- The pad is the surface under an A4 sheet in a pen plotter. It must be smooth wherever a pen writes, and show the user a 220 x 300 mm frame with a mark every 10 mm.
- Datum: the frame's front left corner, x right, y to the rear.
- It is stuck by an adhesive film to a flat steel plate that ends at x = 223 and runs from y = -36 to 394. Rail supports reach in to y = -19 at the front.
- M3 screws at x = -5, y = 20, 96, 172, 248.
- The sheet lies at x -0.5 to 209.5, y 4 to 301. The pen reaches x 1 to 218.5, y -6 to 294.
- A paper clamp with a base 98 wide and 0.8 thick stands on the steel plate, centred on x = 108, from y = 295 to 324. The sheet must slide in over that base without catching.
- Pen force up to 2 N. 1,500 a year.

Marks where the pen writes would show in the writing, so only the frame's border and short ticks are engraved. The 3.5 mm ticks sit ahead of the sheet and to its right, 21 along the front and 29 up the side.

Two-ply ABS, black over white, makes a shallow cut show white without ink. A steel-rule die cuts the 1 mm sheet's outline, and a router with a pointed 90° cutter engraves the border 0.45 mm deep and the ticks 0.3.

The thickness also solves the clamp. A notch 98.6 mm wide, open to the rear, lets the 0.8 mm clamp base stand on the steel. Its top then lies 0.2 mm below the pad's face, so the sheet passes over a step down. The notch leaves 0.3 mm of play at the clamp's front and sides.

The outer corners have a 6 mm radius so that they don't lift. The screw holes are 3.4 mm.

The part in build123d (millimetres):

```python
"""Writing pad. Two-ply engraving sheet. The ticks lie ahead of an A4 sheet and to its right."""

from build123d import *

M3_CLEAR = 3.4
BASE_X1 = 223
PAD_X0, PAD_Y0, PAD_Y1, PAD_T, PAD_R = -10, -15, 327, 1, 6
GRID_W, GRID_L, GRID_PITCH = 220, 300, 10  # takes an A4 sheet, 210 x 297
TICK_L, TICK_DEEP, BORDER_DEEP = 3.5, 0.3, 0.45
GRID_XS, GRID_YS = range(GRID_PITCH, GRID_W, GRID_PITCH), range(GRID_PITCH, GRID_L, GRID_PITCH)
PAD_SCREW_X, PAD_SCREW_Y, PAD_SCREW_PITCH = -5, 20, 76
PAD_SCREWS = [(PAD_SCREW_X, PAD_SCREW_Y + k * PAD_SCREW_PITCH) for k in range(4)]
CLAMP_X, CLAMP_Y = 108, GRID_L
CLAMP_W = 98
CLAMP_FRONT = -5
NOTCH_PLAY, NOTCH_R = 0.3, 0.5  # the clamp stands on the base plate in a notch of the pad, so that a sheet slides in over its edge
NOTCH_X0, NOTCH_X1 = CLAMP_X - CLAMP_W / 2 - NOTCH_PLAY, CLAMP_X + CLAMP_W / 2 + NOTCH_PLAY
NOTCH_Y = CLAMP_Y + CLAMP_FRONT - NOTCH_PLAY
PAD_CORNERS = [(PAD_X0, PAD_Y0, PAD_R), (BASE_X1, PAD_Y0, PAD_R), (BASE_X1, PAD_Y1, PAD_R), (NOTCH_X1, PAD_Y1, NOTCH_R), (NOTCH_X1, NOTCH_Y, NOTCH_R),
               (NOTCH_X0, NOTCH_Y, NOTCH_R), (NOTCH_X0, PAD_Y1, NOTCH_R), (PAD_X0, PAD_Y1, PAD_R)]


def pad_outline():
    with BuildSketch() as s:
        Polygon(*[(x, y) for x, y, _ in PAD_CORNERS], align=None)
        for x, y, r in PAD_CORNERS:
            fillet(s.vertices().sort_by_distance((x, y, 0))[0], r)
        with Locations(*PAD_SCREWS):
            Circle(M3_CLEAR / 2, mode=Mode.SUBTRACT)
    return s.sketch


def groove(length, deep, end):
    """What a pointed 90 degree cutter takes out along x, below z = 0; the groove's end is rounded through this angle."""
    with BuildPart() as p:
        with BuildSketch(Plane.YZ):
            Polygon((-deep, 0), (0, -deep), (deep, 0), align=None)
        extrude(amount=length)
        with BuildSketch(Plane.YZ.offset(length)):
            Polygon((-deep, 0), (0, -deep), (0, 0), align=None)
        revolve(axis=Axis((length, 0, 0), (0, 0, 1)), revolution_arc=end)
    return p.part


with BuildPart() as p:
    extrude(pad_outline(), PAD_T)
    for k, (x, y) in enumerate([(0, 0), (GRID_W, 0), (GRID_W, GRID_L), (0, GRID_L)]):
        with Locations(Location((x, y, PAD_T), (0, 0, 90 * k))):
            add(groove(GRID_L if k % 2 else GRID_W, BORDER_DEEP, 90), mode=Mode.SUBTRACT)
    with Locations(*[Location((x, 0, PAD_T), (0, 0, 90)) for x in GRID_XS], *[Location((GRID_W, y, PAD_T), (0, 0, 180)) for y in GRID_YS]):
        add(groove(TICK_L, TICK_DEEP, 180), mode=Mode.SUBTRACT)

result = p.part
```
